Under each rotor of a crop-spraying drone hangs a nozzle on a thin tube. Design the piece that holds this tube to the arm; we need 1,800 a year.

Zero is the flat underside of the motor mount's keel, at the middle of its 11 mm hole. The keel is 14 mm wide there, and has M4 threads 10 mm deep at 21 mm to each side, along the arm. The tube is 22 mm outside and 19 inside. It hangs square to the keel, from 7 to 109 mm below it. A 6 mm hose and a 3 mm lead come down through the hole and on into the tube, and must not chafe.

The nozzle weighs about 0.21 kg, roughly 150 mm below the keel, and sees 2 g from any side. Chemicals run over everything here.

The side load is 0.21 × 9.81 × 2 = 4 N, and at 150 mm it makes 0.6 N m. Across the narrow keel, with 7 mm to its edge, the two screws must hold about 90 N together. That is easy for glass-filled nylon, and at 1,800 a year one moulding replaces a flange welded to a socket.

The flange is 16 mm wide and 3.5 mm thick, with the screws 42 mm apart. The socket reaches 40 mm below the keel. The tube stops on a shoulder 7 mm down and is bonded over the remaining 33 mm, which keeps it straight. The socket widens slightly downward for draft.

Ribs run from the socket to the flange on both sides of each screw head, where the bending is highest, and leave room for the head. Above the shoulder the passage starts at 13 mm, wider than the keel's hole, so hose and lead meet no step where they enter.

The part in build123d (millimetres):

```python
"""Nozzle bracket."""

import math
from functools import cache
from build123d import *

GLUE_GAP = 0.1
KEEL_LOW = -39
NOZZLE_HOLE = 11
NOZZLE_SCREW = 21
BRACKET_W = 16
BRACKET_RIB_Y = 5.3
BRACKET_T = 3.5
BRACKET_L = 40
STALK_D = 22
STALK_TOP = -46
CLEAR = {3: 3.4, 4: 4.5, 5: 5.5}


def corner_arc(before, at, after, radius):
    """Start, middle and end of the arc that rounds a corner."""
    a, b = (before - at).normalized(), (after - at).normalized()
    half = math.radians(a.get_angle(b)) / 2
    return at + a * (radius / math.tan(half)), at + (a + b).normalized() * (radius / math.sin(half) - radius), at + b * (radius / math.tan(half))


def outline(corners, plane=Plane.XY):
    """A face through corners (u, v), or (u, v, radius) where one is rounded."""
    points = [plane.from_local_coords(c[:2]) for c in corners]
    turns = [corner_arc(points[k - 1], points[k], points[(k + 1) % len(points)], c[2]) if len(c) > 2 else (points[k],) for k, c in enumerate(corners)]
    edges = []
    for turn, following in zip(turns, turns[1:] + turns[:1]):
        if len(turn) == 3:
            edges.append(Edge.make_three_point_arc(*turn))
        if (following[0] - turn[-1]).length > 1e-6:
            edges.append(Edge.make_line(turn[-1], following[0]))
    face = Face(Wire(edges))
    return face if face.normal_at().dot(plane.z_dir) > 0 else -face


def about_z(profile):
    """The half section of a round piece, from (radius, z)."""
    return outline(profile, Plane.XZ)


BRACKET_SEAT = STALK_TOP - KEEL_LOW
KNUCKLE, KNUCKLE_X, KNUCKLE_T = [(12, 0), (19.5, 0), (18.8, -28, 12), (12, -36)], 3.5, 2.4


@cache
def make_nozzle_bracket():
    """Screwed under the mount's keel, which is z = 0; the stalk is bonded into its socket."""
    r = STALK_D / 2 + GLUE_GAP
    with BuildPart() as bracket:
        with BuildSketch():
            SlotCenterToCenter(2 * NOZZLE_SCREW, BRACKET_W)
        extrude(amount=-BRACKET_T, taper=2)
        revolve(about_z([(0, 0), (r + 3.6, 0), (r + 2.8, -BRACKET_L), (0, -BRACKET_L)]), Axis.Z)
        for y in (-BRACKET_RIB_Y, BRACKET_RIB_Y):  # a rib on each side of the screws' heads
            for x, t, z in ((NOZZLE_SCREW + 4, 2.6, -1), (r + 1, 1.6, -30)):
                with BuildSketch(Plane((0, y, z))):
                    Rectangle(2 * x, t)
            loft()
        with BuildPart():  # the round cheeks on each side of the socket
            extrude([outline([(s * y, *rest) for y, *rest in KNUCKLE], Plane.YZ) for s in (1, -1)], 2 * KNUCKLE_X, both=True)
            cheek = [(-KNUCKLE_T / 2, 0), (0.4 - KNUCKLE_T / 2, -BRACKET_L), (KNUCKLE_T / 2 - 0.4, -BRACKET_L), (KNUCKLE_T / 2, 0)]
            extrude([outline([(s * KNUCKLE_X + x, z) for x, z in cheek], Plane.XZ) for s in (1, -1)], 25, both=True, mode=Mode.INTERSECT)
        revolve(about_z([(0, 0), (NOZZLE_HOLE / 2 + 1, 0), (NOZZLE_HOLE / 2 + 1.2, -BRACKET_T), (r - 1.4, -BRACKET_T), (r - 1.3, BRACKET_SEAT),
                         (r - 0.05, BRACKET_SEAT),
                         (r + 0.27, -BRACKET_L), (0, -BRACKET_L)]), Axis.Z, mode=Mode.SUBTRACT)
        with Locations((NOZZLE_SCREW, 0), (-NOZZLE_SCREW, 0)):
            Cylinder(CLEAR[4] / 2, 2 * BRACKET_T, mode=Mode.SUBTRACT)
    return bracket.part


result = make_nozzle_bracket()
```
